A stepper motor swings an instrument's plate tray through one pair of spur gears. The large gear is settled; its partner on the motor is wanted.

- Large gear: brass, 60 teeth, module 1, 20 degree pressure angle, 12 mm wide. Its lower face is 19 mm above the motor's mounting face.
- Centre distance: 40 mm.
- Motor shaft: 5 mm in diameter, ending 24 mm above the mounting face, with a 0.5 mm deep flat from 6 mm upwards.
- The motor hangs under a 10 mm thick bed, so only what is above the bed can be reached with a key.
- Torque: 0.4 N·m at most, in both directions.
- The mesh must run freely without adjustment. A separate detent takes up backlash at the end positions.
- Quantity: 500 a year.

A 40 mm centre distance with 60 teeth of module 1 leaves 20 teeth, which is enough to avoid undercutting. The face is 12 mm wide to match the large gear. The tooth force is 400 / 10 = 40 N, and the root stress about 40 / (12 x 1 x 0.32) = 10 MPa. Each tooth is 0.08 mm thinner than nominal, so the pair runs free at a fixed centre distance.

The large gear starts 9 mm above the bed. I use that height for a hub, 16 mm in diameter and 8 mm long, below the teeth. It leaves 1 mm over the bed, and its M3 set screw bears on the shaft's flat where a key can reach it. The shaft fills the hub and the first 5 mm of the toothed length.

Stainless 303 turns and hobs easily and is harder than the brass it meets. The bore is reamed first and the teeth are hobbed on it, so that they run true.

The part in FreeCAD (millimetres):

```python
"""Pinion. Its hub stands on z = 0, which lies 11 mm above the motor's mounting face."""

from math import acos, cos, pi, radians, sin, tan
import FreeCAD as App
import Part
from FreeCAD import Vector

MODULE = 1
PINION_TEETH = 20
GEAR_W = 12
BACKLASH = 0.08
MOTOR_SHAFT = 5


def spline(points):
    curve = Part.BSplineCurve()
    curve.interpolate(points)
    return curve.toShape()


def spur(teeth):
    """Involute outline, 20 degrees, with a tooth on +x."""
    pitch, angle = MODULE * teeth / 2, radians(20)
    base, root, tip = pitch * cos(angle), pitch - 1.25 * MODULE, pitch + MODULE
    involute = lambda a: tan(a) - a
    half = lambda r: (pi * MODULE / 2 - BACKLASH) / (2 * pitch) + involute(angle) - involute(acos(min(base / r, 1)))
    point = lambda r, a: Vector(r * cos(a), r * sin(a), 0)
    start = max(base, root)
    radii = [start + (tip - start) * k / 4 for k in range(5)]
    step = 2 * pi / teeth
    tooth = [
        spline([point(r, -half(r)) for r in radii]),
        Part.Arc(point(tip, -half(tip)), point(tip, 0), point(tip, half(tip))).toShape(),
        spline([point(r, half(r)) for r in reversed(radii)]),
    ]
    if root < base:
        rise = Part.makeLine(point(root, -half(root)), point(base, -half(base)))
        fall = Part.makeLine(point(base, half(base)), point(root, half(root)))
        tooth = [rise] + tooth + [fall]
    tooth.append(Part.Arc(point(root, half(root)), point(root, step / 2), point(root, step - half(root))).toShape())
    edges = [edge.rotated(Vector(0, 0, 0), Vector(0, 0, 1), 360 * k / teeth) for k in range(teeth) for edge in tooth]
    return Part.Face(Part.Wire(edges))


PINION_STEPS = [(16, 8), (MODULE * (PINION_TEETH + 2), GEAR_W)]

hub, length = PINION_STEPS[0]
gear = spur(PINION_TEETH).translated(Vector(0, 0, length)).extrude(Vector(0, 0, GEAR_W))
pinion = Part.makeCylinder(hub / 2, length).fuse(gear).removeSplitter()
pinion = pinion.cut(Part.makeCylinder(MOTOR_SHAFT / 2, length + GEAR_W))
pinion = pinion.cut(Part.makeCylinder(3 / 2, hub / 2, Vector(hub / 2, 0, length / 2), Vector(-1, 0, 0)))

result = pinion
Part.show(result)
```
